This is the upper surface of a bedside cabinet, where a lamp and a wet glass stand.

Take the niche ceiling, which is your underside, as height 0, and the cabinet's centre as the plan datum. Two solid-wood side walls, each 16 mm thick and 300 mm deep, stand with their inner faces 134 mm either side of the centre. Their upper ends reach height 5. Their grain is upright, so their depth changes by about 2.4 mm over a year. Your edges finish flush with the walls' outer faces and with their front and rear edges. The upper surface may lie up to 20 mm above the datum.

The load is 250 N anywhere between the walls. No fixings may show, and the surface must allow sanding and refinishing. We need 1,000 a year.

Refinishing asks for solid wood, so I use edge-glued acacia, stained and lacquered. The grain runs from wall to wall, and the panel then changes depth together with the walls.

The plan is 300 x 300 mm. At 16 mm thickness, 250 N at mid-span gives 250 x 268 / 4 / (300 x 16² / 6) = 1.3 MPa. Even if a strip only 60 mm wide carried it all, the stress would be 6.5 MPa. The joint sets the thickness: a 5 mm rebate takes the wall's end, and a 7 mm deep dowel hole above it still leaves 4 mm under the surface.

Each rebate is 16 mm wide and runs through from front to rear, a plain pass for the router. Four 6 mm holes at each end take glued dowels, so nothing shows from above. The upper edges and corners have a 1.5 mm radius, which holds lacquer better than a sharp edge.

The part in OpenSCAD (millimetres):

```openscad
// Top. Edge-glued panel, grain along x. Underside on z = 0.

$fn = 96;

WIDTH = 300;
DEPTH = 300;
T = 16;  // thickness of this panel and of the side walls
HOUSING = 5;  // depth of the rebates
EASE = 1.5;  // radius of the outer edges; the others are broken by sanding and drawn sharp
WOOD_DOWEL_D = 6;  // diameter, and the drill's
DOWEL_FACE = 7;
DOWEL_Y = [-120, -40, 40, 120];

eps = 0.01;

// upright corner, rounded over at the top
module corner() {
    rotate_extrude()
        polygon([
            [0, 0],
            [EASE, 0],
            for (a = [0 : 360 / $fn : 90])
                [EASE * cos(a), T - EASE + EASE * sin(a)]
        ]);
}

module panel() {
    hull()
        for (x = [-1, 1], y = [-1, 1])
            translate([x * (WIDTH / 2 - EASE), y * (DEPTH / 2 - EASE), 0])
                corner();
}

// rebates for the sides
module rebates() {
    for (s = [-1, 1])
        translate([s * (WIDTH - T + eps) / 2, 0, (HOUSING - eps) / 2])
            cube([T + eps, DEPTH + 2 * eps, HOUSING + eps], center = true);
}

module dowel_holes() {
    for (s = [-1, 1], y = DOWEL_Y)
        translate([s * (WIDTH - T) / 2, y, HOUSING - eps])
            cylinder(d = WOOD_DOWEL_D, h = DOWEL_FACE + eps);
}

module top() {
    difference() {
        panel();
        rebates();
        dowel_holes();
    }
}

top();
```
